A root rake for a 5-tonne excavator has two identical cross members. The upper one hangs from two ears that the coupler holds; the lower one holds the short tines.

Requirements, measured from the middle of the member's length:
- It fits between two end plates whose inner faces are 517 mm to each side. They close its ends and are welded round them.
- Those plates leave room for a section up to 110 mm square, with its weld.
- Plates seat on all four sides, so each side needs a flat at least 60 mm wide.
- The ears stand 146 mm to each side of the middle.
- Worst case, a stump on an end tine: 27.1 kNm of torsion between one end and the nearer ear, with 13.3 kNm of bending at that ear.
- It works outdoors in wet soil, and water must stay out.
- 300 are needed a year.

Torsion leads here, so the section must be closed, and the plates on all four sides call for a square one. I take 100 × 100 × 10 mm hot-finished hollow section in S355.

Shear is 27.1 kNm / (2 × 8,014 mm² × 10 mm) = 169 MPa. Bending is 13.3 kNm / 90,600 mm³ = 147 MPa. Together they make about 328 MPa, below the 355 MPa yield. With an 8 mm wall the sum is about 390 MPa, and an 80 mm tube fails in shear alone.

The 15 mm outside corners leave 70 mm flats for the plates.

Each piece is sawn 1,034 mm long with square ends, so it fills the space between the end plates and they close it against water. There are no holes or other cuts: everything else is welded to its outside.

The part in CadQuery (millimetres):

```python
"""Cross tube."""

import cadquery as cq

PLATE_T = 16                    # the end plates, which are the outer tines
TINES, PITCH = 5, 262.5
TUBE, TUBE_R = 100, 15
TUBE_WALL = 10
TUBE_L = (TINES - 1) * PITCH - PLATE_T

bore = (
    cq.Workplane("YZ")
    .rect(TUBE - 2 * TUBE_WALL, TUBE - 2 * TUBE_WALL)
    .extrude(TUBE_L / 2, both=True)
    .edges("|X")
    .fillet(TUBE_R - TUBE_WALL)
)

tube = (
    cq.Workplane("YZ")
    .rect(TUBE, TUBE)
    .extrude(TUBE_L / 2, both=True)
    .edges("|X")
    .fillet(TUBE_R)
    .cut(bore)
)

result = tube
```
